A robot arm's base takes its supply at the rear. This housing joins the base's cable room to a removable plate with two plug sockets. 300 a year.

Datum: the base's flat rear face, at the middle of its spigot.
- Spigot: 125.8 × 152.8 mm, corner radius 9, 34 long. M5 threads in both its sides, 9 mm behind the datum, 58 below and 52 above the middle.
- An M12 stop screw stands in the spigot's top, 22 mm behind the datum, with a 24 mm sleeve round its head. It passes through this part, and its blows must go into the base.
- Socket plate: 133 × 160 mm, lying 96 mm behind the datum, with M4 screws at ±59 across and ±53 up.
- A turning flange passes 83.5 mm above the middle, over the first 6 mm. Its peg, which strikes the sleeve, passes 84.5 mm above the middle, over the first 36 mm.
- Clear passage of 90 × 120 mm for cable loops.
- The plate carries a clipped battery cell and a circuit board on its inside. They reach 70.3 mm below the middle and 68.5 above, within 38 mm to each side and 28 mm of the plate.
- Dust, weld spatter, splashes; 100 N pull on the plugs.

The part is an open frame between two flat faces, with threads at one end and a fitted socket at the other. At 300 a year a cored sand casting in A356 gives that shape in one piece, and milling is left for the ends and the socket.

The outside is 136 × 163 mm at the front, which leaves 2 mm under the turning flange. It tapers by 1° to the rear for the pattern. The cast wall is 7 mm at the front and about 8 at the rear.

A socket of 126 × 153 mm, 34.5 deep, is milled into the front. It fits the spigot with 0.2 mm of play and leaves a 5 mm wall at the mouth. The four side screws have spot faces, since the drafted wall isn't square to them.

The M12 screw has a loose 14 mm hole, so the stop's blow passes to the base. At the rear, four 12 mm bosses inside the wall take the M4 threads.

The part in build123d (millimetres):

```python
"""Connector box. The brief's datum lies at (-158, 0, 116.5); x looks to the front of the robot, z up."""

import functools
import math
from typing import NamedTuple
from build123d import *

DRAFT = 1  # degrees, on the outside; the core tapers 1.8 times as much
LEAN = math.tan(math.radians(DRAFT))
STOCK = 3  # on cast faces that are machined
PRINT = 22  # cores stand out of their castings by this
PITCH = {3: 0.5, 4: 0.7, 5: 0.8, 6: 1, 8: 1.25, 10: 1.5, 12: 1.75}
TAP_DRILL = {3: 2.5, 4: 3.3, 5: 4.2, 6: 5, 8: 6.8, 10: 8.5, 12: 10.2}
CLEARANCE = {3: 3.4, 4: 4.5, 5: 5.5, 6: 6.6, 8: 9, 10: 11, 12: 14}
SPOT = {3: 6.5, 4: 8.5, 5: 10.5, 6: 11.5, 8: 14.5, 10: 18, 12: 20}  # counterbores and spot faces
BOX_W, BOX_H, BOX_Z, BOX_R = 136, 163, 116.5, 10  # BOX_Z is its middle
BOX_FRONT, BOX_REAR, BOX_WALL, BOX_LID_T = -158, -254, 7, 4
NECK_W, NECK_H, NECK_R, NECK_END = 126, 153, 9, -192  # the base's spigot for the box
WINDOW_W, WINDOW_H, WINDOW_Z = 100, 124, 112
STOP_1_R = 180
BUFFER_D = 24
RIGHT = Rot(90, 0, 0)
LEFT = Rot(-90, 0, 0)
REAR = Rot(0, -90, 0)
DOWN = Rot(180, 0, 0)
HERE = Location()
UP = (Align.CENTER, Align.CENTER, Align.MIN)
CUT = Mode.SUBTRACT


def spots(face, points):
    return [face * Pos(*p) for p in points]


def corners(u, v):
    return [(u, v), (-u, v), (-u, -v), (u, -v)]


def rod(d, z0, z1, *places, mode=Mode.ADD):
    with Locations(*[at * Pos(0, 0, z0) for at in places or [HERE]]):
        Cylinder(d / 2, z1 - z0, align=UP, mode=mode)


def block(x, y, z, at=HERE, mode=Mode.ADD):
    """A box between two values of x, of y and of z."""
    with Locations(at * Pos(sum(x) / 2, sum(y) / 2, sum(z) / 2)):
        Box(abs(x[1] - x[0]), abs(y[1] - y[0]), abs(z[1] - z[0]), mode=mode)


def rounded(w, h, r):
    with BuildSketch() as flat:
        RectangleRounded(w, h, r)
    return flat.sketch


def through(*sections, mode=Mode.ADD):
    """Straight from each section to the next."""
    loft([s.face() for s in sections], ruled=True, mode=mode)


def drawn(section, at, *reach, mode=Mode.ADD):
    """Walls with draft from the parting at at to each reach; section(less) is the outline, less that much a side."""
    through(*[at * Pos(0, 0, z) * section(abs(z) * LEAN) for z in sorted((0, *reach))], mode=mode)


def skim(at, size=600, height=60):
    """Takes off what stands above a machined face."""
    block((-size / 2, size / 2), (-size / 2, size / 2), (0, height), at, CUT)


class Screws(NamedTuple):
    """Like screws: each seat is the face under a head, grip is what they clamp, tap a tapped wall that they may run through."""
    d: int
    length: int
    grip: float
    seats: list
    tap: float = 0
    button: bool = False

    def on(self, place):
        return self._replace(seats=[place.inverse() * s for s in self.seats])

    def moved(self, *places):
        return self._replace(seats=[p * s for p in places for s in self.seats])

    @property
    def thread(self):
        return self.tap or self.length - self.grip + 2 * PITCH[self.d]

    @property
    def drilled(self):
        return self.thread + 2 * PITCH[self.d]


def clearance(screws, sunk=0):
    rod(CLEARANCE[screws.d], -screws.grip - 0.5, 0.5, *screws.seats, mode=CUT)
    if sunk:
        rod(SPOT[screws.d], 0, sunk, *screws.seats, mode=CUT)


def tapped(screws):
    rod(screws.d, -screws.grip - screws.thread - 0.5 * bool(screws.tap), 0.5 - screws.grip, *screws.seats, mode=CUT)
    if not screws.tap:
        rod(TAP_DRILL[screws.d], -screws.grip - screws.drilled, -screws.grip, *screws.seats, mode=CUT)


BOX_FACE = Pos(0, 0, BOX_Z) * REAR * Rot(0, 0, -90)  # y up, z to the rear
AT_BOX_LID = Pos(BOX_REAR, 0, 0) * BOX_FACE
BOX_SIDE_SCREWS = Screws(5, 12, BOX_W / 2 - 1 - NECK_W / 2, [Pos(BOX_FRONT - 9, side * (BOX_W / 2 - 1), z) * way for side, way in ((-1, RIGHT), (1, LEFT)) for z in (BOX_Z - 58, BOX_Z + 52)], (NECK_W - WINDOW_W) / 2, True)
BOX_LID_SCREWS = Screws(4, 10, BOX_LID_T, spots(AT_BOX_LID * Pos(0, 0, BOX_LID_T), corners(59, 53)), button=True)
STOP_1_SCREW = Screws(12, 20, BOX_H / 2 - 1 - NECK_H / 2, [Pos(-STOP_1_R, 0, BOX_Z + BOX_H / 2 - 1)], BOX_Z + NECK_H / 2 - WINDOW_Z - WINDOW_H / 2)


def bosses(screws, d, down, up):
    """Leaves metal in a room round tapped holes."""
    rod(d, -screws.grip - down, up - screws.grip, *screws.seats, mode=CUT)


def box_section(less):
    return rounded(BOX_W - 2 * less, BOX_H - 2 * less, BOX_R - less / 2)


@functools.cache
def connector_box_body():
    with BuildPart() as p:
        drawn(box_section, Pos(BOX_FRONT, 0, 0) * BOX_FACE, -STOCK, BOX_FRONT - BOX_REAR + STOCK)
    return p.part


@functools.cache
def connector_box_room():
    with BuildPart() as p:
        drawn(lambda less: box_section(BOX_WALL + 1.8 * less), Pos(BOX_FRONT, 0, 0) * BOX_FACE, -STOCK - PRINT, BOX_FRONT - BOX_REAR + STOCK + PRINT)
        bosses(BOX_LID_SCREWS, 12, 22, STOCK)
    return p.part


def casting(body, room):
    add(body)
    add(room, mode=CUT)


with BuildPart() as p:
    casting(connector_box_body(), connector_box_room())
    skim(Pos(BOX_FRONT, 0, 0) * BOX_FACE * DOWN)
    skim(AT_BOX_LID)
    extrude(Pos(BOX_FRONT + 1, 0, 0) * BOX_FACE * rounded(NECK_W, NECK_H, NECK_R), BOX_FRONT - NECK_END + 1.5, mode=CUT)
    clearance(BOX_SIDE_SCREWS, 3)
    clearance(STOP_1_SCREW)
    rod(BUFFER_D + 2, 0, 3, *STOP_1_SCREW.seats, mode=CUT)
    tapped(BOX_LID_SCREWS)

result = p.part
```
